When a line worker draws a fuse from a transformer tank, oil runs from the mouth of its slanted tube and must not fall on the rubber cable elbows below. Three such tubes stand side by side at 140 mm pitch in an upright steel panel, each with its mouth 79 mm out from the panel and a collar reaching 91 mm out; design what catches the oil, given that the tubes' nuts reach 43 mm below their centres in the panel, the cable bushings' clamps begin 342 mm below the same centres, and a switch handle sweeps to within 271 mm of the middle tube on one side. It carries nothing but mineral oil, sits in a ventilated outdoor cabinet at −25 to 40 °C, and is needed 300 times a year.

Oil falls from three mouths in a row, so one long tray under all of them is simpler than three cups. It is 1.5 mm DC01 sheet, laser-cut, folded up on four sides, welded to the panel by its rear lip and painted.

- The length of 420 mm reaches 70 mm past the outer tubes' centres and stays 61 mm clear of the handle's sweep.
- The depth of 120 mm reaches 29 mm beyond the collars, so drops from their lowest edge land inside.
- The 20 mm lips hold about 417 × 117 × 18.5 mm, or 0.9 litres, and stiffen the thin floor.

The folds leave about 2 mm open at each corner. These gaps have to be closed with weld before painting, or the tray will leak. It does not catch drips from a fuse that has been carried out past its front edge.

CAD program (OpenSCAD, mm):

```openscad
// Drip tray, drawn upside down: its rim lies on z = 0 and its floor is on top.
// In use it is turned over about x, which runs along the panel. The origin, in the middle of the rim,
// then lies 100 mm below the middle tube's centre in the panel and 60 mm out from the panel's face.

$fn = 96;

SHEET = 1.5;
FOLD = 2 * SHEET;  // outside radius of a bend
TRAY_L = 420;
TRAY_D = 120;
TRAY_LIP = 20;

EPS = 0.01;

// Rectangle that stands on the x axis, with its top corners rounded.
module rounded_top(width, height, r) {
    hull() {
        translate([-width / 2, 0])
            square([width, height - r]);
        for (side = [-1, 1])
            translate([side * (width / 2 - r), height - r])
                circle(r);
    }
}

// Section of a folded channel that stands on its legs on the x axis.
module trough(width, depth, t) {
    difference() {
        rounded_top(width, depth, 2 * t);
        translate([0, -EPS])
            rounded_top(width - 2 * t, depth - t + EPS, t);
    }
}

length = TRAY_L;
width = TRAY_D;
depth = TRAY_LIP;

union() {
    rotate([90, 0, 90])
        linear_extrude(length - 2 * FOLD, center = true)
            trough(width, depth, SHEET);
    rotate([90, 0, 0])
        linear_extrude(width - 2 * FOLD, center = true)
            trough(length, depth, SHEET);
}
```
